Ten a year of the plate that carries one elbow bearing at the top of a painting arm's column; there is one on each side.

- Datum: the elbow's axis and the column's middle plane.
- Column head: a steel block 50 mm deep, with flat sides 38 mm from the middle plane. It reaches from 90 to 160 mm below the axis. Each side has two pairs of M8 threads, 113 and 145 below, 12 either side of centre. Its four upright edges are bevelled 3 mm for the plates' welds. At the front its top is cut back 15 mm for the lowered forearm, on a slope that ends 126 below.
- Bearing: 20 × 42 × 16 mm, sealed, from 40 to 56 mm out from the middle plane. It goes in from outside.
- Spacer: a ring 35 mm across, between this bearing and the forearm's. The plate keeps it in line until the elbow's pin goes in.
- The forearm turns between the plates and fills the space up to 37.5 mm out.
- On the near side only, the arm for the column's spring is screwed over the plate's outer face, into the lower pair of threads.
- Load: up to 10 kN on one plate, along the column, both ways.
- The bearings of both sides must line up.

The forearm leaves only 0.5 mm inside, so the plate lies flat on the block's side and all its thickness goes outward. At 15 mm it takes a 42 mm seat, 13 deep from outside, and keeps a 2 mm lip with a 36 mm hole as the bearing's stop. The spacer lies in that hole with 0.5 mm all round. The last 3 mm of the bearing stand proud.

The plate is 50 wide like the block, with a round top of 25 radius. That leaves 4 mm beside the bearing. With the lip, both sides make about 132 mm², so 10 kN gives 76 MPa.

Four 8.5 mm holes let M8 screws hold the plate while it is welded along its edges and lower end. On the near side the lower two also take the screws of the spring's arm. The plate's lower end stops 2 mm above the block's bottom, to leave a ledge for the weld. The outline is laser cut from mild steel. The seats of both plates are bored in one line after welding, because the heat would shift them.

The part in CadQuery (millimetres):

```python
"""Fork plate. Screwed to the column's head, then welded to it along both edges and its lower end. The seats of both plates are bored in line afterwards.
The elbow's axis is x = y = 0, and y points up the column. z = 0 is the inner face, 38 mm from the column's middle plane; z points outward."""

import cadquery as cq

COLUMN = 1025
FORK_SEAT = (41.99, 13)
FOOT_Z = 83
FOOT_T = 12
COLUMN_D = 50
COLUMN_Z = (FOOT_Z + FOOT_T, 865)
FORK_T, FORK_SCREWS = 15, [(x, z) for z in (880, 912) for x in (-12, 12)]

r = COLUMN_D / 2
length = COLUMN - COLUMN_Z[1] - 2

plate = (
    cq.Workplane("XY")
    .moveTo(-r, -length)
    .lineTo(r, -length)
    .lineTo(r, 0)
    .threePointArc((0, r), (-r, 0))
    .close()
    .extrude(FORK_T)
)

# A round seat that is open at the outer face, with a lead-in there.
plate = (
    plate.faces(">Z")
    .workplane(origin=(0, 0, FORK_T))
    .cboreHole(2 * 18, *FORK_SEAT)
    .faces(">Z")
    .edges(cq.selectors.RadiusNthSelector(0))
    .chamfer(0.4)
)

plate = (
    plate.faces(">Z")
    .workplane(origin=(0, 0, FORK_T))
    .pushPoints([(x, z - COLUMN) for x, z in FORK_SCREWS])
    .hole(8.5)
)

result = plate
```
